Design the link that brings current from an outer busbar to two facing breakers in the middle of a panelboard: 125 A each, 250 A in all. The datum is the panel's centre line, level with the busbar tops. The bar is 40 wide, centred on x = 78, with M5 threads at x = 68 and 88. The breakers' M5 screws enter at x = ±13, on a contact face at z = 21, and are tightened to 3.4 N m. On the way the link crosses another phase, whose insulation reaches x = ±30 at z = 2.5, with hoods at z = 10.5 near the middle. Insulating pegs at x = ±17.5 will be made to the link's height. Up to x = 37 fins leave a trough 22.6 wide, in which guard clips need 3 mm on each side of the link; further out there is 28 mm. Indoors, 56,000 a year.

At 56,000 a year a progressive die pays, so the link is a strap of 5 mm copper, pierced, tapped, trimmed and bent in one tool, then tin plated.

The trough less the clips leaves 16.6 mm. A width of 15 gives 75 mm² and 250 / 75 = 3.3 A/mm². The 5.5 mm screw holes would weaken a foot of that width, so it flares to 20 mm beyond the fins, which leaves 14.5 x 5 = 72.5 mm², or 3.4 A/mm².

The strap rises 16 mm at 60 degrees, starting at x = 35, outside the other phase's insulation. Its raised part passes 5.5 mm over the hoods.

Five millimetres also gives the M5 breaker screws six turns of thread, so no nuts are needed under the pad. The pad is 40 mm long and takes both screws. Two screws 20 mm apart in the foot resist the tightening torque with 3.4 / 0.02 = 170 N each.

CAD program (build123d, mm):

```python
"""Outer connector. Brings phase A or C to the middle. Its origin is under its pad, level with the top of the bars."""

import math
from build123d import *

SIDES = (-1, 1)
M5 = 5
M5_CLEAR = 5.5
BAR_W = 40
BAR_PITCH = 78
LINK_W, LINK_T, LINK_FOOT_W, LINK_FLARE_X = 15, 5, 20, (46, 52)  # two facing 125 A poles: 3.3 A/mm2 in the strap, 3.4 beside the foot's holes
LINK_RISE, LINK_SLOPE, LINK_PAD, LINK_RISER_X, LINK_SCREW_PITCH, LINK_CORNER_R = 16, 60, 40, 35, 20, 2.5
BREAKER_SCREW_PITCH = 26


def formed(start, heading, moves, t):
    """Section of bent sheet along its middle line. A move is a straight length, or (degrees to the left, inside radius)."""
    at, way = Vector(*start), Vector(1, 0).rotate(Axis.Z, heading)
    with BuildSketch() as section:
        with BuildLine():
            left = way.rotate(Axis.Z, 90)
            Line(at - left * t / 2, at + left * t / 2)
            for move in moves:
                skins = [at + left * s * t / 2 for s in SIDES]
                if isinstance(move, tuple):
                    angle, radius = move
                    centre = at + left * math.copysign(radius + t / 2, angle)
                    for p in skins:
                        ThreePointArc(*[centre + (p - centre).rotate(Axis.Z, angle * f) for f in (0, 0.5, 1)])
                    at = centre + (at - centre).rotate(Axis.Z, angle)
                    way, left = way.rotate(Axis.Z, angle), left.rotate(Axis.Z, angle)
                else:
                    for p in skins:
                        Line(p, p + way * move)
                    at += way * move
            Line(at - left * t / 2, at + left * t / 2)
        make_face()
    return section.sketch


def fold_moves(corners, t, radius):
    """Start, heading and moves of a middle line through sharp corners, each bent at one inside radius."""
    legs = list(zip(corners, corners[1:]))
    headings = [math.degrees(math.atan2(b[1] - a[1], b[0] - a[0])) for a, b in legs]
    turns = [(b - a + 180) % 360 - 180 for a, b in zip(headings, headings[1:])]
    setbacks = [0, *((radius + t / 2) * math.tan(math.radians(abs(a) / 2)) for a in turns), 0]
    moves = []
    for i, leg in enumerate(legs):
        moves.append(math.dist(*leg) - setbacks[i] - setbacks[i + 1])
        if i < len(turns):
            moves.append((turns[i], radius))
    return corners[0], headings[0], moves


def folded(corners, t, radius=None):
    """Section of sheet folded through corners of its middle line; the inside radius is one thickness unless given."""
    return formed(*fold_moves(corners, t, radius or t), t)


def outline(*corners):
    """A polygon that faces +z. A corner is (x, y), or (x, y, radius) if it is rounded."""
    points = [corner[:2] for corner in corners]
    area = sum(a[0] * b[1] - b[0] * a[1] for a, b in zip(points, points[1:] + points[:1]))
    with BuildSketch() as sketch:
        Polygon(*(points if area > 0 else points[::-1]), align=None)
        for x, y, radius in (corner for corner in corners if len(corner) == 3):
            fillet(sketch.vertices().sort_by_distance((x, y))[0], radius)
    return sketch.sketch


def rounded(radius, *corners):
    """A polygon with one radius at all its corners."""
    return outline(*[(x, y, radius) for x, y in corners])


def along_y(section, y0, y1, mode=Mode.ADD):
    """Extrudes a section drawn in x and z."""
    extrude(Plane.XZ.offset(-y0) * section, y1 - y0, dir=(0, 1, 0), mode=mode)


def span(size, middle=0):
    return middle - size / 2, middle + size / 2


def holes(points, d, zs, plane=Plane.XY, mode=Mode.SUBTRACT):
    """Round holes at points of a plane, between two heights above it."""
    with Locations(*[plane.location * Pos(*p, sum(zs) / 2) for p in points]):
        Cylinder(d / 2, abs(zs[1] - zs[0]), mode=mode)


LINK_HEEL, LINK_BROW = BAR_PITCH + BAR_W / 2 - 1, LINK_RISER_X - LINK_RISE / math.tan(math.radians(LINK_SLOPE))
LINK_FOLD = [(LINK_HEEL, LINK_T / 2), (LINK_RISER_X, LINK_T / 2), (LINK_BROW, LINK_RISE + LINK_T / 2), (-LINK_PAD / 2, LINK_RISE + LINK_T / 2)]
LINK_SIDE = [(-LINK_PAD / 2, LINK_W / 2), (LINK_FLARE_X[0], LINK_W / 2), (LINK_FLARE_X[1], LINK_FOOT_W / 2), (LINK_HEEL, LINK_FOOT_W / 2)]
BREAKER_TAPS = [(x, 0) for x in span(BREAKER_SCREW_PITCH)]  # M5, for a left and a right bolt-on breaker

with BuildPart() as link:
    along_y(folded(LINK_FOLD, LINK_T), *span(LINK_FOOT_W))
    extrude(rounded(LINK_CORNER_R, *LINK_SIDE, *[(x, -y) for x, y in reversed(LINK_SIDE)]), LINK_RISE + LINK_T, mode=Mode.INTERSECT)
    holes([(x, 0) for x in span(LINK_SCREW_PITCH, BAR_PITCH)], M5_CLEAR, (0, LINK_T))
    holes(BREAKER_TAPS, M5, (LINK_RISE, LINK_RISE + LINK_T))

result = link.part
```
